We need a housing that holds the touch display of a desktop printer at its front right corner, where a standing or seated user can read it.

It screws to the base's front wall. From the wall's right edge and the deck's top, two M4 threads lie 17 and 38 mm to the left and 18 mm down. The wall ends 35 mm below the deck. The moving bed passes 47.5 mm left of that edge, so stay to the right of it. To the right there is free air.

The display board is 104 x 56, with M3 holes on 96 x 46. Its glass is 85 x 55 and stands 4.6 above the board; the lit field is 73 x 44, all centred. Plug and board reach 7.6 behind the board's front. A separate 1.5 mm rear cover closes the housing with two M3 screws, 70 apart, at the upper edge. Fingers press with about 10 N. Indoor use, 3,000 a year.

The display needs a sloping face, a shallow box round it and a flange on the wall. One piece of 1.2 mm DC01, laser-cut, folded and powder-coated, gives all three without a mould.

The face leans back 36 degrees from level, to suit both standing and seated users. It is 114 wide, which leaves 3.8 mm beside the board, and 76 long. The window is 82 x 52: it shows the whole lit field and covers the glass's edge by 1.5 mm. Four 4.2 mm holes take pressed-in standoffs of 6 mm, so no screw shows in the face and the glass ends 0.2 mm under the sheet.

The sides are 18 deep. Board and plug reach 13.6, and the rear cover takes 1.5. The skirt hangs 39 mm from the knee and has the two wall holes; a press on the face leans it against the wall. Its right edge is folded back, because that half stands free of the wall. The left cheek is cut off about 1 mm above the deck. Round reliefs free the corners for bending.

The model, in OpenSCAD:

```openscad
/*
Screen pod. The face lies in z = 0 and runs up y from the knee; the skirt hangs from the knee.

The origin is the middle of the knee: 10.5 to the right of the wall's right edge, 3 above the deck's top and 1.2 before the wall.
POD_X and POD_SCREWS count from the printer's middle, 165 left of that edge; POD_KNEE, WALL_Z and FOOT_H from the table, 46 below the deck's top.
*/

$fn = 96;
eps = 0.01;

CLINCH_3 = 4.2;  // shank
CLEAR_3 = 3.4;
CLEAR_4 = 4.5;
THIN = 1.2;
BEND_R = 1.2;
CORNER_GAP = 0.5;
FOOT_H = 10;
WALL_Z = 28;
POD_X = 175.5;
POD_W = 114;
POD_KNEE = 49;
POD_SLOPE = 36;
POD_L = 76;
POD_DEEP = 18;
POD_SCREWS = [127, 148];
POD_BACK_SCREWS = [-35, 35];
POD_BACK_SCREW_DEEP = 9.5;
SCREEN_S = 39;
WINDOW = [82, 52];
SCREEN_HOLES = [for (x = [-48, 48], s = [-23, 23]) [x, SCREEN_S + s]];

// From the line where two outer faces of a sheet would meet to where the bend between them begins.
function setback(inside = 90) = (BEND_R + THIN) / tan(inside / 2);

t = THIN;
r = setback();
x = POD_W / 2;
inside = 90 + POD_SLOPE;
knee = setback(inside);
drop = POD_KNEE - FOOT_H;
mitre = POD_DEEP / tan(inside / 2) + 0.3;

// A rectangle between its four edges.
module span(x0, x1, y0, y1) {
    translate([x0, y0]) square([x1 - x0, y1 - y0]);
}

// Round holes, to be cut from a sketch.
module holes(d, places) {
    for (place = places) translate(place) circle(d = d);
}

// The bend between two panels whose outer faces would meet in the z axis.
// One panel runs off along x, the other at the inside angle from it.
module bend(length, inside = 90) {
    turn = 180 - inside;
    steps = ceil($fn * turn / 360);
    centre = [setback(inside), BEND_R + t];
    one = [1, 0];
    other = [cos(inside), sin(inside)];

    function on_arc(radius, i) =
        let (a = -90 - turn * i / steps) centre + radius * [cos(a), sin(a)];
    // The ends reach eps into the panels.
    function arc(radius) = concat(
        [on_arc(radius, 0) + eps * one],
        [for (i = [0 : steps]) on_arc(radius, i)],
        [on_arc(radius, steps) + eps * other]
    );

    outer = arc(BEND_R + t);
    inner = arc(BEND_R);
    linear_extrude(length)
        polygon(concat(outer, [for (i = [len(inner) - 1 : -1 : 0]) inner[i]]));
}

module face() {
    translate([0, 0, -t]) linear_extrude(t) difference() {
        span(r - x, x - r, knee, POD_L - r);
        holes(2 * t, [for (s = [-1, 1], y = [knee, POD_L - r]) [s * (x - r), y]]);
        translate([0, SCREEN_S])
            offset(r = 1.5) square(WINDOW - [3, 3], center = true);
        holes(CLINCH_3, SCREEN_HOLES);
    }
}

// The skirt and its right flange, with the skirt's outer face in z = 0 and the knee along x.
module skirt() {
    translate([0, 0, -t]) linear_extrude(t) difference() {
        hull() {
            translate([1 - x, 1 - drop]) circle(1);
            polygon([[x - r, -drop], [x - r, -knee], [-x, -knee]]);
        }
        holes(2 * t, [[x - r, -knee]]);
        holes(CLEAR_4, [for (at = POD_SCREWS) [at - POD_X, WALL_Z - POD_KNEE]]);
    }
    translate([x, -knee - t, 0]) rotate([-90, 0, 180])
        bend(drop - knee - t);
    translate([x - t, 0, 0]) rotate([-90, 0, -90]) linear_extrude(t) hull() {
        polygon([[knee + t, r], [drop, r], [mitre, POD_DEEP]]);
        translate([drop - 2, POD_DEEP - 2]) circle(2);
    }
}

// The right cheek; start holds the corners of its front edge below the bend.
module cheek(start) {
    translate([x, POD_L - r - t, 0]) rotate([-90, 0, 180])
        bend(POD_L - r - knee - 2 * t);
    translate([x - t, 0, 0]) rotate([90, 0, 90]) linear_extrude(t)
        polygon(concat(
            [[knee + t, -r]],
            start,
            [[POD_L - 0.2, -POD_DEEP], [POD_L - 0.2, -r]]
        ));
}

module back() {
    translate([r + t - x, POD_L, 0]) rotate([-90, 0, -90])
        bend(2 * (x - r - t));
    translate([0, POD_L, 0]) rotate([90, 0, 0]) linear_extrude(t) difference() {
        span(t + CORNER_GAP - x, x - t - CORNER_GAP, -POD_DEEP, -r);
        holes(CLEAR_3, [for (at = POD_BACK_SCREWS) [at, -POD_BACK_SCREW_DEEP]]);
    }
}

union() {
    face();
    translate([x - r - t, 0, 0]) rotate([-90, 0, 90])
        bend(2 * (x - r - t), inside);
    rotate([90 - POD_SLOPE, 0, 0]) skirt();
    // the left cheek is cut to the deck
    mirror([1, 0, 0]) cheek([[knee + t, -r - 2], [22, -POD_DEEP]]);
    cheek([[mitre, -POD_DEEP]]);
    back();
}
```
